Design the face on which a robot's wrist carries its tools.

- Datum: the end face of the reducer's output, on the wrist axis.
- Output: 56 mm diameter, six M3 threads on 49 mm, and a hole for a 3 mm locating pin on the same circle, midway between two threads. The pin is stepped: its 2 mm shank is pressed into this part.
- Tools: six M6 on the 63 mm circle of ISO 9409-1, two opposite 6 mm pins on that circle, 80 mm outside diameter, and a 13 mm passage for leads.
- Rim: a thread for an M4 x 6 screw, 5 mm ahead of the datum and 60 degrees round from a tool pin.
- The motor shaft, 19 mm, ends 3 mm ahead of the datum; its 19 x 27 x 4 seal sits in this part.
- A fixed nylon cable tube, 16.2 mm outside, ends 7 mm ahead and needs guiding. It swells in damp air.
- A fixed seal ring behind ends 2.5 mm behind the datum inside 71 mm diameter; outside that, its screw heads end 2 mm behind the datum.
- Load: 5 kg; 29 N m peak about the axis.
- Tools are changed often. 600 a year.

Tools come and go on this face, so it is bare stainless steel, turned from bar, with no coating to wear off or to close up pin holes. The tool face is drilled, reamed and tapped in one set-up.

The flange is 11 mm thick. It reaches 2 mm back over the reducer's output, which centres it, and 0.5 mm remains to the seal ring. The rim is set back 1 mm, clear of that ring's screw heads. Six M3 screws hold it: at about 3 kN each, friction carries 6 × 3,000 × 0.15 × 0.0245 = 66 N m against 29. Their heads are sunk 4 mm, clear of any tool, and lie 30 degrees from the M6 threads. Those are 9 mm deep, one and a half diameters, in holes drilled right through for the tap's point. Threaded through the full 11 mm, they would let a long screw run on by 0.5 mm, strike the fixed seal ring and jam the wrist. Here it binds where the thread ends, 2.5 mm short of that ring, and leaves the tool loose. A tool's screws may therefore enter by 9 mm at most, and the rim is laser-marked "M6 MAX 9" for whoever fits them.

The bore steps from the 27 mm seal seat to a 16.5 mm guide for the tube, then to the 13 mm passage. The last step is a lip 1 mm thick, 1 mm ahead of the tube's end, so that the nylon can grow. An M4 thread enters the rim.

The model, in OpenSCAD:

```openscad
// Tool flange.

$fn = 96;
eps = 0.01;

PITCH = [[3, 0.5], [4, 0.7], [6, 1]];
CLEAR = 3.4;  // for the M3 output screws
SINK = 6.5;
LEAD_IN = 0.5;
DIAMOND_STEP = 1;

// the size 17 actuator
n = 6;
out_d = 56;
out_pcd = 49;
out_m = 3;
bore = 17;
out_seal = 27;
guide = bore - 0.5;  // the bore in what the output drives that guides the cable tube's nose

PILOT = 2;  // the reducer's output sits so deep in what it drives
TUBE_NOSE = 7;
TUBE_END_GAP = 1;  // behind the tool flange's lip, for the nylon to swell into
SEAL_T = 4;
RETAINER_HUB = 71;  // the fixed seal ring behind the flange

FLANGE_D = 80;
FLANGE_T = 11;
FLANGE_PCD = 63;
FLANGE_BORE = 13;
FLANGE_PIN = 6;

// in the flange's rim
RIM_SCREW_M = 4;
RIM_SCREW_LONG = 6;
RIM_SCREW_ANGLE = -60;
RIM_SCREW_Z = 5;

TOOL_FACE = FLANGE_T - PILOT;
TOOL_SUNK = 4;
TOOL_PIN_DEEP = 6;
TOOL_M = 6;
TOOL_TAPPED = 9;  // the thread's end stops a long tool screw short of the seal ring; the rim is laser-marked "M6 MAX 9"

throat = TUBE_NOSE + TUBE_END_GAP;

function xy(p) = [p[0], p[1]];
function toward(p, q, c) = xy(p) + (xy(q) - xy(p)) * c / norm(xy(q) - xy(p));

// (radius, z) corners, with those that name a third size broken by so much.
function chamfered(corners) = let (count = len(corners)) [
    for (i = [0 : count - 1])
        let (
            before = corners[(i + count - 1) % count],
            here = corners[i],
            after = corners[(i + 1) % count]
        )
        each len(here) > 2
            ? [toward(here, before, here[2]), toward(here, after, here[2])]
            : [here]
];

// z = 0 lies on the reducer's output. The bore takes the motor shaft's seal, and guides the cable tube.
section = chamfered([
    [guide / 2, SEAL_T, 0.3],
    [out_seal / 2, SEAL_T],
    [out_seal / 2, 0, LEAD_IN],
    [out_d / 2, 0],
    [out_d / 2, -PILOT, LEAD_IN],
    [RETAINER_HUB / 2, -PILOT],
    [RETAINER_HUB / 2, 1 - PILOT],
    [FLANGE_D / 2, 1 - PILOT, LEAD_IN],
    [FLANGE_D / 2, TOOL_FACE, LEAD_IN],
    [FLANGE_BORE / 2, TOOL_FACE, LEAD_IN],
    [FLANGE_BORE / 2, throat, 0.3],
    [guide / 2, throat]
]);

module polar(r, angles) {
    for (a = angles)
        rotate([0, 0, a])
            translate([r, 0, 0])
                children();
}

module bolt_circle(pcd, n, between = 0) {
    polar(pcd / 2, [for (k = [0 : n - 1]) 360 / n * (k + 0.5 * between)])
        children();
}

// A hole from z = 0 down.
module drill(d, depth) {
    translate([0, 0, -depth])
        cylinder(d = d, h = depth + eps);
}

// A tapped hole is drilled three pitches deeper than its thread.
module tap(d, depth) {
    r = d / 2;
    pitch = lookup(d, PITCH);
    core = r - pitch / 2;
    drilled_depth = depth + 3 * pitch;
    rotate_extrude()
        polygon([
            [0, eps], [r, eps], [r, -depth], [core, -depth],
            [core, -drilled_depth], [0, -drilled_depth - 0.36 * core]
        ]);
}

module output_screw_cuts() {
    // screw heads and output screws
    bolt_circle(out_pcd, n) {
        translate([0, 0, TOOL_FACE])
            drill(SINK, TOOL_SUNK);
        translate([0, 0, TOOL_FACE - TOOL_SUNK])
            drill(CLEAR, TOOL_FACE - TOOL_SUNK + eps);
    }
    // pin hole
    polar(out_pcd / 2, [180 / n])
        translate([0, 0, TOOL_FACE])
            drill(out_m - DIAMOND_STEP, TOOL_FACE + eps);
}

module tool_flange_cuts() {
    output_screw_cuts();
    // tool screws
    bolt_circle(FLANGE_PCD, 6, between = 1)
        translate([0, 0, TOOL_FACE])
            tap(TOOL_M, TOOL_TAPPED);
    // dowel seats
    polar(FLANGE_PCD / 2, [0, 180])
        translate([0, 0, TOOL_FACE])
            drill(FLANGE_PIN, TOOL_PIN_DEEP);
}

module rim_cuts() {
    // rim screw
    polar(FLANGE_D / 2, [RIM_SCREW_ANGLE])
        translate([0, 0, RIM_SCREW_Z])
            rotate([0, 90, 0])
                tap(RIM_SCREW_M, RIM_SCREW_LONG + 1);
}

difference() {
    rotate_extrude($fn = 192)
        polygon(section);
    tool_flange_cuts();
    rim_cuts();
}
```
